This is the moving rod of an electric cylinder; it pushes and pulls with up to 10.15 kN along its axis. At the rear it joins an aluminium piston with an M22 x 1 thread 15.5 mm deep, which ends at a 25 mm seat; take that seat as datum. A 16 mm ball screw with a 17.7 mm sliding block on its tip reaches up to 112 mm forward inside the rod. At the front comes a rod end with an M20 x 1.5 plug 23 mm long. The rod slides in a 25 mm H7 bush, and with the piston on its rear stop the wiper's lip is at 141 mm and must still touch the sliding surface. Dust and oil mist reach the outside. 500 a year.

The screw has to run inside, so the rod is a tube: C45, drawn, 18 mm bore. That gives the 17.7 mm tip block 0.3 mm of play. Both ends are turned and threaded. The outside is ground centreless to 24.93 mm, and hard chrome brings it to f7 and resists wear and rust at bush and wiper.

The rear thread is 14 mm long and ends in a relief, so the 25 mm shoulder seats fully on the piston and takes the push. In a pull, the relief is the weakest section, 20.6 mm outside and 18 inside: 10,150 / 79 = 129 MPa.

The rod is 157 mm long, 143 of it in front of the seat, so that about 1.5 mm of full diameter still stands past the wiper's lip on the rear stop. The front thread is 26 mm deep for the 23 mm plug.

The part in build123d (millimetres):

```python
"""Rod. z = 0 is its rear end and z runs forward; the shoulder that meets the piston's seat is at z = 14."""

from collections import namedtuple
from build123d import *

LEAD_IN, EDGE = 0.5, 0.3  # chamfers at seats and spigots; at small bores and free edges
Turning = namedtuple("Turning", "outside inside grooves", defaults=[(), ()])
ROD_D = 25
ROD_L, ROD_BORE, ROD_THREAD_D, ROD_PITCH, ROD_THREAD_L = 157, 18, 22, 1, 14  # the tube's M22 x 1, 12 long without its relief, bears 23 MPa at peak thrust
ROD_PLAY = 0.07  # as ground; its chrome brings the rod to f7
PLUG_D, PLUG_THREAD_L, FINE_PITCH = 20, 23, 1.5
ROD = Turning(
    [(ROD_THREAD_D, 0, 0.7), (ROD_THREAD_D, ROD_THREAD_L), (ROD_D - ROD_PLAY, ROD_THREAD_L, EDGE), (ROD_D - ROD_PLAY, ROD_L, LEAD_IN)],
    [(ROD_BORE, 0, LEAD_IN), (ROD_BORE, ROD_L - PLUG_THREAD_L - 6), (PLUG_D - FINE_PITCH, ROD_L - PLUG_THREAD_L - 6), (PLUG_D - FINE_PITCH, ROD_L - PLUG_THREAD_L - 3),
     (PLUG_D, ROD_L - PLUG_THREAD_L - 3), (PLUG_D, ROD_L, EDGE)],
    [(ROD_THREAD_D - 1.4 * ROD_PITCH, ROD_THREAD_D, ROD_THREAD_L - 2 * ROD_PITCH, ROD_THREAD_L)])


def half_section(turning):
    """The half section of a turned shape, in the XZ plane."""
    inside = turning.inside or [(0, turning.outside[0][1]), (0, turning.outside[-1][1])]
    corners = [(d / 2, z, *more) for d, z, *more in [*turning.outside, *reversed(inside)]]
    with BuildSketch(Plane.XZ) as section:
        with BuildLine():
            for last, corner in zip([corners[-1], *corners], corners):
                RadiusArc(last[:2], corner[:2], -corner[3]) if len(corner) > 3 else Line(last[:2], corner[:2])
        make_face()
        for r, z, size in (corner[:3] for corner in corners if len(corner) > 2 and corner[2]):
            vertex = section.vertices().sort_by_distance((r, z))[0]
            chamfer(vertex, size) if size > 0 else fillet(vertex, -size)
        for root, mouth, start, end in turning.grooves:
            with Locations((mouth / 2, (start + end) / 2)):
                Rectangle(abs(root - mouth), end - start, mode=Mode.SUBTRACT)
    return section.sketch


with BuildPart() as rod:
    revolve(half_section(ROD), Axis.Z)

result = rod.part
```
